- Two of these pass a small gear motor's drive to the lead screw below it, in each of an artificial hand's four drives.
- Shafts are 11.5 mm apart, and the screw must turn as fast as the motor: 1780 rpm, up to 0.062 N m, in both directions.
- Both shafts are 2.98 mm across, with a flat 1.18 mm from the axis. The flat is 3 mm long and ends at the full round.
- The next drive's gears lie 13 mm to the side, axis to axis.
- Along the shaft there is 3.5 mm between a greased pad behind and screw heads in front.
- A technician must be able to pull the gears off by hand.
- 1,600 a year. Splash-protected, greased.

Equal speeds at 11.5 mm call for two equal gears with an 11.5 mm pitch circle. Module 0.5 gives 23 teeth, enough to avoid undercutting at 20 degrees. The tip circle is 12.5 mm, which leaves 0.5 mm to the next drive.

Tooth load is 0.062 N m / 5.75 mm = 11 N. On a 3 mm face that is about 22 MPa of bending, easy for brass, which also hobs cleanly.

The 3 mm width matches the shaft's flat and leaves 0.5 mm along the shaft. The end of the flat stops the gear on one side and the greased pad on the other, so no screw or adhesive is needed.

The bore is 3 mm with a flat at 1.2 mm: a slip fit that carries torque. Each tooth is thinned by 0.08 mm, so the pair does not bind if the centres are slightly close.

CAD program (CadQuery, mm):

```python
"""Spur gear."""

import math
import cadquery as cq

GEAR_MODULE = 0.5
GEAR_TEETH = 23
GEAR_W = 3
GEAR_BACKLASH = 0.08
GEAR_BORE = 3
GEAR_FLAT = 1.2


def polar(radius, angle):
    return radius * math.cos(math.radians(angle)), radius * math.sin(math.radians(angle))


pitch = GEAR_MODULE * GEAR_TEETH / 2
base, root, tip = pitch * math.cos(math.radians(20)), pitch - 1.25 * GEAR_MODULE, pitch + GEAR_MODULE
involute = lambda r: math.tan(math.acos(base / r)) - math.acos(base / r)
half = lambda r: math.degrees((math.pi * GEAR_MODULE / 2 - GEAR_BACKLASH) / (2 * pitch) + involute(pitch) - involute(r))
step = 360 / GEAR_TEETH

profile = cq.Workplane("XY").moveTo(*polar(base, -half(base)))
for k in range(GEAR_TEETH):
    a, b = k * step + half(base), (k + 1) * step - half(base)
    profile = (
        profile
        .threePointArc(polar(pitch, k * step - half(pitch)), polar(tip, k * step - half(tip)))
        .lineTo(*polar(tip, k * step + half(tip)))
        .threePointArc(polar(pitch, k * step + half(pitch)), polar(base, a))
        .lineTo(*polar(root, a))
        .lineTo(*polar(root, b))
        .lineTo(*polar(base, b))
    )

bore = (
    cq.Workplane("XY")
    .circle(GEAR_BORE / 2)
    .extrude(GEAR_W)
    .cut(cq.Workplane("XY").box(1, GEAR_BORE, GEAR_W, centered=(False, True, False)).translate((GEAR_FLAT, 0, 0)))
)
gear = profile.close().extrude(GEAR_W).cut(bore)

result = gear
```
